A toy quadcopter needs a removable bumper at each rotor, one design for all four corners, so 800,000 a year. It must touch a flat wall before the propeller does, whether the wall is ahead, behind or alongside. The arm points 43° off the craft's long axis.

Measure from the rotor axis, x outward along the arm, heights from the floor. The blades sweep a radius of 58 mm and come no lower than 54.9 mm. The pod is 25 mm across. Its slot is open outward, from height 32 to 36.2, between two ribs with inner faces at y ±5.2; they are 1.2 mm thick and end at x -1. A 6.35 mm tube stands on the axis. Outside each rib is a window out to y ±9.1. A key 1.2 mm wide hangs into the slot's mouth, down to 34.6. The player pulls the bumper off along the arm with about 10 N; knocks must not loosen it.

A flat wall touches at 43° to one side of the arm's line or 47° to the other, and mirrored corners swap the two. So the rim spans ±58°, with spokes at 0 and ±47°, the outer ones within 4° of the contact points. Its outer edge is at 75.2 mm, 17 mm beyond the blades, and its top at 47.8 mm, about 7 mm below them. The spokes run low and curve up to it.

PP, injection moulded, since a bumper should bend and come back. The parting follows the middle of spokes and rim.

Holding and taking knocks are kept apart. A rigid fork, 10.2 mm wide, fills the slot and reaches 2 mm past the tube's axis. Beside it two prongs, 1.6 mm thick, hook 0.55 mm behind the ribs. Passing a rib strains them 3 × 1.6 × 0.55 / (2 × 11.5²) = 1 %, easy for PP. The barbs lean 25° going in and 50° coming out. A groove on top of the fork clears the key, so the guard goes in one way up only.

CAD program (CadQuery, mm):

```python
"""Guard."""

import math
import cadquery as cq

SEAM = 34  # a height on the craft; the fan's underside lies 0.1 above it
BEAM_TOP = 38.5
POD = 25
TUBE, TUBE_BOTTOM = 6.2, 32  # the tube on the rotor's axis: its width at the foot, where it is narrowest, and the foot's height
GUARD_RADIUS, GUARD_ARC, SPOKE_ANGLE = 74, 116, 47
RIM_Z, RIM, SPOKE, SPOKE_BEND = 46, (2.4, 3.6), (2.3, 3), 50
FAN_RADIUS, FAN_THICK, FAN_Z = 21, 2, SEAM + 0.1
FORK, FORK_TIP, FORK_Z, FORK_TOP = 10.2, -2, TUBE_BOTTOM + 0.1, FAN_Z + FAN_THICK  # rigid: it takes the knocks
GUIDE, GUIDE_END, KEYWAY = 1.2, -1, (3.4, 1.8)  # the pod's ribs beside the fork; the groove that lets it in one way up only
PRONG, PRONG_BARB, PRONG_FLANKS = 1.6, 0.55, (50, 25)  # sprung: they hook behind those ribs


def lean(height, draft):
    return abs(height) * math.tan(math.radians(draft))


def whole(half):
    """A closed outline from its half."""
    return [*half, *[(x, -y) for x, y in reversed(half) if y]]


GUIDE_Y = FORK / 2 + 0.1
PRONG_Y = GUIDE_Y + GUIDE + 0.15
SPOKE_Z, GRIP = FAN_Z + FAN_THICK / 2, TUBE / 2 + 0.15


def spoke_line():
    """A spoke's centre line, in the plane through the rotor's axis."""
    return (
        cq.Workplane("XZ")
        .moveTo(FAN_RADIUS - 6, SPOKE_Z)
        .lineTo(SPOKE_BEND, SPOKE_Z)
        .tangentArcPoint((GUARD_RADIUS, RIM_Z), relative=False)
    )


def keyway():
    return (
        cq.Workplane("XY")
        .box(POD / 2, KEYWAY[0], KEYWAY[1], centered=(False, True, False))
        .translate((0, 0, FORK_TOP - KEYWAY[1]))
    )


inner, (hold, lead_in) = POD / 2 + 0.15, (lean(PRONG_BARB + 0.15, 90 - flank) for flank in PRONG_FLANKS)
barb_x, barb_y = GUIDE_END + 0.05 - hold, GUIDE_Y + GUIDE - PRONG_BARB
prong_tip = barb_x - 0.4 - lead_in - 0.6

spoke = (
    cq.Workplane("YZ", origin=(FAN_RADIUS - 6, 0, SPOKE_Z))
    .ellipse(SPOKE[0] / 2, SPOKE[1] / 2)
    .sweep(spoke_line())
)

plan = cq.Workplane("XY", origin=(0, 0, FORK_Z))
fork = (  # fork, astride the bearing tube
    plan.polyline(whole([(0, GRIP), (FORK_TIP + 1, GRIP), (FORK_TIP, GRIP + 0.4),
                         (FORK_TIP, FORK / 2 - 0.5), (FORK_TIP + 1, FORK / 2), (POD, FORK / 2)]))
    .threePointArc((GRIP, 0), (0, GRIP))
    .close()
    .extrude(FORK_TOP - FORK_Z)
)
prong = (
    cq.Workplane("XY", origin=(0, 0, FORK_Z))
    .polyline([(POD, PRONG_Y), (POD, PRONG_Y + PRONG), (prong_tip + 1, PRONG_Y + PRONG), (prong_tip, PRONG_Y + PRONG - 0.4), (prong_tip, PRONG_Y + 0.3),
               (barb_x - 0.4, barb_y), (barb_x, barb_y), (barb_x + hold, PRONG_Y)])
    .close()
    .extrude(FORK_TOP - FORK_Z)
)
bound = cq.Workplane("XY", origin=(0, 0, FORK_Z)).circle(inner + 0.6).extrude(FORK_TOP - FORK_Z)
lead_ins = (  # lead-in at the fork's tip, below and above
    cq.Workplane("XZ")
    .polyline([(FORK_TIP, FORK_Z), (FORK_TIP + 1, FORK_Z), (FORK_TIP, FORK_Z + 0.5)])
    .close()
    .polyline([(FORK_TIP, FORK_TOP - 0.5), (FORK_TIP + 1, FORK_TOP), (FORK_TIP, FORK_TOP)])
    .close()
    .extrude(FORK / 2, both=True)
)
clip = (
    fork.union(prong)
    .union(prong.mirror("XZ"))
    .intersect(bound)
    .cut(lead_ins)
    .cut(keyway())
)

rim = (
    cq.Workplane("XZ")
    .center(GUARD_RADIUS, RIM_Z)
    .ellipse(RIM[0] / 2, RIM[1] / 2)
    .revolve(GUARD_ARC, (-GUARD_RADIUS, 0, 0), (-GUARD_RADIUS, 1, 0))
    .rotate((0, 0, 0), (0, 0, 1), -GUARD_ARC / 2)
)
fan = (  # fan, with a collar against the pod
    cq.Workplane("XZ")
    .polyline([(inner, SPOKE_Z), (inner + 0.04, FORK_Z), (inner + 1.3, FORK_Z), (inner + 2.5, FAN_Z), (FAN_RADIUS, FAN_Z), (FAN_RADIUS, FORK_TOP), (inner + 1.3, FORK_TOP),
               (inner + 1.1, BEAM_TOP), (inner + 0.04, BEAM_TOP)])
    .close()
    .revolve(2 * SPOKE_ANGLE + 14, (0, 0, 0), (0, 1, 0))
    .rotate((0, 0, 0), (0, 0, 1), -SPOKE_ANGLE - 7)
)
guard = rim.union(fan)
for angle in (-SPOKE_ANGLE, 0, SPOKE_ANGLE):
    guard = guard.union(spoke.rotate((0, 0, 0), (0, 0, 1), angle))
guard = guard.union(clip)

result = guard
```
